An upright 8 mm lead screw raises the screen of a home robot. It needs a collar that turns with it, rests it on its bearing and forms the lower end stop. Quantity: 1,000 a year.

The datum is the bearing's upper face. The inner ring there is 8 to 12.5 mm in diameter; the outer ring, which stands still, begins at 13 mm. A fixed retaining clip, 1 mm high, reaches in to a diameter of 16 mm. At the lowest position the nut's flange stops 40.4 mm above the datum. Between collar and nut go a rubber washer 3 mm thick and a PTFE washer 1.6 mm thick, both 16 mm across. A coiled cable surrounds all this, with a free inside diameter of 28 mm.

The screw carries 20 N downward. If a limit switch fails, the drive presses the nut on the stop with up to 130 N. The collar's position must be settable at assembly.

Length comes first: 40.4 less the two washers leaves 35.8 mm. The foot is 12 mm across, so it stands on the turning inner ring only and passes the clip with 2 mm to spare on each side. It keeps that diameter for 4 mm, then widens by a cone to 16 mm.

The wider body has two jobs. Its top backs the 16 mm rubber washer, and its 4 mm wall gives an M4 set screw a full diameter of thread; a straight 12 mm sleeve would leave only 2 mm. The set screw, 12 mm above the bearing, fixes the collar on the screw, whose 20 N it carries. At the stop it may have to hold far more: the nut then pushes the collar down and the screw up, with up to 130 N. Tightened with 1 N m, it presses with about 1,250 N (torque over 0.2 × 4 mm); at a friction of 0.15, its point and the bore's opposite side together hold 375 N, which is enough. On the foot's ring of 63 mm² even the stop's 130 N would be only 2 MPa, so aluminium is ample.

The piece is round throughout, so it is turned from bar, with an 8 mm bore; only the set screw's hole is drilled and tapped afterwards. The smooth outside leaves 6 mm to the cable and keeps it off the screw's thread.

CAD program (CadQuery, mm):

```python
"""Stop sleeve. Carries the screw on the upper bearing, keeps the cord off it, and carries the lower buffer."""

import cadquery as cq

BASE_TOP = 88
PLATE_T = 3.04
PILLAR_H = 70
PLATE_TOP = BASE_TOP + PLATE_T
MOTOR_FACE = PLATE_TOP + PILLAR_H
SOCKET_Z = MOTOR_FACE + PLATE_T
SEAT_Z = 35
STROKE = 200
OVERRUN = 3
LIFT_STOPS = (-STROKE, 2 * OVERRUN)
BUFFER_T = 3
GLIDE_T = 1.6
NUT_Z = 453.5

CLIP_Z = SEAT_Z + 14
STOP_L, STOP_SCREW_Z = NUT_Z + LIFT_STOPS[0] - GLIDE_T - BUFFER_T - SOCKET_Z - CLIP_Z, 12
STOP_SLEEVE = [(4, 0), (6, 0), (6, 4), (8, 6), (8, STOP_L - 0.5), (7.5, STOP_L), (4, STOP_L)]

sleeve = cq.Workplane("XZ").polyline(STOP_SLEEVE).close().revolve(360, (0, 0), (0, 1))
screw_hole = cq.Workplane("YZ").moveTo(0, STOP_SCREW_Z).circle(4 / 2).extrude(10)

result = sleeve.cut(screw_hole)
```
